In a robot's wrist, a short 15 mm shaft carries a bevel gear at its inner end and a belt pulley at its outer end. This part holds the shaft's bearings in the housing. Distances run outward along the shaft from the bevel gears' common apex.

- The gear, 94 mm across, ends at 62 mm. Gear, shaft and bearings go in together through the housing's 102 mm bore.
- The housing's face is at 80 mm, with four M6 threads on a 116 mm circle. An O-ring lies in a 106 mm recess at the bore's mouth.
- Two ball bearings, 15 × 32 × 9 mm, with a shaft seal, 15 × 28 × 7 mm, between them.
- The belt starts at 98 mm. Its two runs pass between the screws, at most 33 mm to either side of the shaft.
- Peak loads: belt about 0.5 kN, gear teeth about 0.4 kN.
- Gear oil inside, dust outside. 10 a year.

Because the gear enters with the shaft, the nose must fill a 102 mm bore though the bearings are only 32 mm across. I make it a thick disc, 101.86 mm in diameter, which slides in by hand and still centres the gear.

It starts at 64 mm, 2 mm clear of the gear, and ends at 90 mm. The M6 heads then reach 96 mm, 2 mm short of the belt, and its runs pass 3 mm inside them. The flange is 10 mm thick and 130 mm across, so it covers the O-ring's recess and the screw circle.

The bore has a 32 mm seat at each end and 8 mm of 28 mm bore between them. That middle length takes the seal, and its two shoulders set the bearings' places.

Everything that matters is round and on one axis, so it is turned from C45 bar. Steel keeps the pressed bearing seats tight when the wrist warms. Four screw holes are drilled last.

The model, in FreeCAD:

```python
"""Large bearing cartridge."""

import math
import FreeCAD as App
import Part
from FreeCAD import Vector

SLIP = 0.04
MILLED = 0.1                                    # more play for a spigot whose seat is too wide for the boring head
CLEAR = {3: 3.4, 4: 4.5, 5: 5.5, 6: 6.6, 8: 9, 10: 11, 12: 13.5, 16: 17.5, 20: 22, 24: 25}


def ring(across, count, first=0):
    """Points on a bolt circle."""
    return [polar(across / 2, first + 360 * k / count) for k in range(count)]


def polar(radius, angle):
    return radius * math.cos(math.radians(angle)), radius * math.sin(math.radians(angle))


B6002 = (15, 32, 9)                             # bore, outside, width
POCKET_Y = 80
LARGE_CARTRIDGE = (102, 64, 130, 116)           # nose, start, flange, circle: diameters, but start is along its shaft, from the gears' apex
CARTRIDGE_END = 90


def turned(profile):
    """The solid that (radius, z) points sweep about z."""
    points = [Vector(r, 0, z) for r, z in profile]
    face = Part.Face(Part.makePolygon(points + points[:1]))
    return face.revolve(Vector(0, 0, 0), Vector(0, 0, 1), 360)


LEAD_IN = 0.5


def stepped(start, *steps):
    """A profile from (diameter, where it ends)."""
    points = []
    for d, z in steps:
        points += [(d, start), (d, z)]
        start = z
    return points


def led_in(profile, side):
    """The profile with a chamfer at each end; side is 1 for a bore."""
    (d0, z0), (d1, z1) = profile[0], profile[-1]
    return [(d0 + 2 * side * LEAD_IN, z0), (d0, z0 + LEAD_IN), *profile[1:-1], (d1, z1 - LEAD_IN), (d1 + 2 * side * LEAD_IN, z1)]


def cartridge_shape(size, play):
    nose, start, flange, circle = size
    bore, seat, width = B6002
    outer = led_in(stepped(start, (nose - play, POCKET_Y), (flange, CARTRIDGE_END)), -1)
    inner = led_in(stepped(start, (seat, start + width), (seat - 4, CARTRIDGE_END - width), (seat, CARTRIDGE_END)), 1)
    body = turned([(d / 2, z) for d, z in outer + inner[::-1]])
    depth = 12
    screws = [Part.makeCylinder(CLEAR[6] / 2, depth, Vector(x, y, CARTRIDGE_END - depth)) for x, y in ring(circle, 4, 45)]
    return body.cut(screws)


result = cartridge_shape(LARGE_CARTRIDGE, SLIP + MILLED)
Part.show(result)
```
